Small gear wanted, nine to a toy motor unit and 180,000 a year; all three gearbox stages use the same one.

It turns on a fixed 2 mm acetal stud, 6 mm from the gearbox axis. It meshes with a 12-tooth acetal sun inside and a 36-tooth acetal ring outside, module 0.5, 25 degree pressure angle. Datum: the carrier plate below it. The next plate is 3.0 mm above, and the gear must float between the two without binding. It is dropped into the ring from above, plate side first.

In the slowest stage, with the output held, the stud pushes with 6 N, shared by the two meshes. In the fastest stage the gear turns at about 4,200 rpm on its stud, with under 0.5 N. Greased once, never serviced.

Sun and ring leave room for 12 teeth: (36 - 12) / 2. Both mates and the stud are acetal, so the planet is nylon 6; unlike plastics wear each other less.

Thickness is 2.7 mm, which leaves 0.3 mm of float between the plates. The bore is 2.2 mm, for 0.2 mm of play on the stud. Teeth are 0.04 mm thinner than half the pitch, as its share of the backlash. A tooth carries 3 N over about 2.4 mm of full width, roughly 10 MPa at the root.

The teeth are pointed over the first 0.3 mm on the plate side, so the gear finds its way into the ring.

With so little float, a gate stub on an end face could rub on the next plate. The gear is therefore gated on the floor of a recess in its upper face, 4 mm across and 0.5 mm deep. The recess stays inside the tooth roots, 4.85 mm across, so the teeth keep their width.

The part in build123d (millimetres):

```python
"""Planet."""

import math
from build123d import *

SUB = Mode.SUBTRACT
ADD = Mode.ADD
ON_BASE = (Align.CENTER, Align.CENTER, Align.MIN)
DRAFT = 1.0
MODULE = 0.5
PLANET_TEETH = 12
PRESSURE_ANGLE = 25
BACKLASH = 0.08
PLANET_T = 2.7
PLANET_WELL_D, PLANET_WELL = 4, 0.5  # a recess keeps the gate's stub below the planet's thrust face
TOOTH_LEAD, TOOTH_POINT = 0.3, 0.35  # the teeth that slide into mesh end in a point: its length, and how much thinner and lower it is
STUD_D = 2
RUNNING_PLAY = 0.2


def post(d, z0, z1, at=(0, 0), draft=0, mode=ADD):
    """A round post or hole, d across at z0, that narrows toward z1 by its draft."""
    tip = d / 2 - abs(z1 - z0) * math.tan(math.radians(draft))
    with Locations(Plane((*at, z0), x_dir=(1, 0, 0), z_dir=(0, 0, z1 - z0))):
        if draft:
            return Cone(d / 2, tip, abs(z1 - z0), align=ON_BASE, mode=mode)
        return Cylinder(d / 2, abs(z1 - z0), align=ON_BASE, mode=mode)


def prism(face, z0, z1, plane=Plane.XY, taper=0, mode=ADD):
    """A face on that plane, extruded from z0 to z1 along its normal."""
    return extrude(plane.offset(z0) * face, abs(z1 - z0), dir=plane.z_dir * math.copysign(1, z1 - z0), taper=taper, mode=mode)


def involute(teeth, inner, outer, thicker):
    """A toothed outline between two radii, with a tooth on +x that is so much thicker than half the pitch."""
    pitch_r, alpha = MODULE * teeth / 2, math.radians(PRESSURE_ANGLE)
    base = pitch_r * math.cos(alpha)
    inv = lambda a: math.tan(a) - a
    half = lambda r: math.pi / teeth / 2 + thicker / pitch_r / 2 + inv(alpha) - inv(math.acos(min(1, base / r)))
    spot = lambda r, a: Vector(r * math.cos(a), r * math.sin(a))
    start = max(inner, base)
    edges = []
    for k in range(teeth):
        mid, following = 2 * math.pi * k / teeth, 2 * math.pi * (k + 1) / teeth
        rise, fall = ([spot(r, mid + s * half(r)) for r in (start, (start + outer) / 2, outer)[::-s]] for s in (-1, 1))
        edges += [Edge.make_three_point_arc(*rise), Edge.make_line(rise[-1], fall[0]), Edge.make_three_point_arc(*fall)]
        root = [spot(inner, mid + half(start)), spot(inner, following - half(start))]
        if inner < start:
            root = [fall[-1], *root, spot(start, following - half(start))]
        edges += [Edge.make_line(a, b) for a, b in zip(root, root[1:])]
    return Face(Wire(edges))


def spur(teeth, z0, z1):
    """A gear from z0 up to z1, whose teeth are pointed at z0."""
    root, tip = MODULE * (teeth / 2 - 1.15), MODULE * (teeth / 2 + 0.9)
    full, point = (involute(teeth, root, tip - less, -BACKLASH / 2 - less) for less in (0, TOOTH_POINT))
    loft([Pos(0, 0, z0) * point, Pos(0, 0, z0 + TOOTH_LEAD) * full], ruled=True)
    prism(full, z0 + TOOTH_LEAD, z1)


with BuildPart() as part:
    spur(PLANET_TEETH, 0, PLANET_T)
    post(STUD_D + RUNNING_PLAY, 0, PLANET_T, mode=SUB)
    post(PLANET_WELL_D, PLANET_T, PLANET_T - PLANET_WELL, draft=DRAFT, mode=SUB)

result = part.part
```
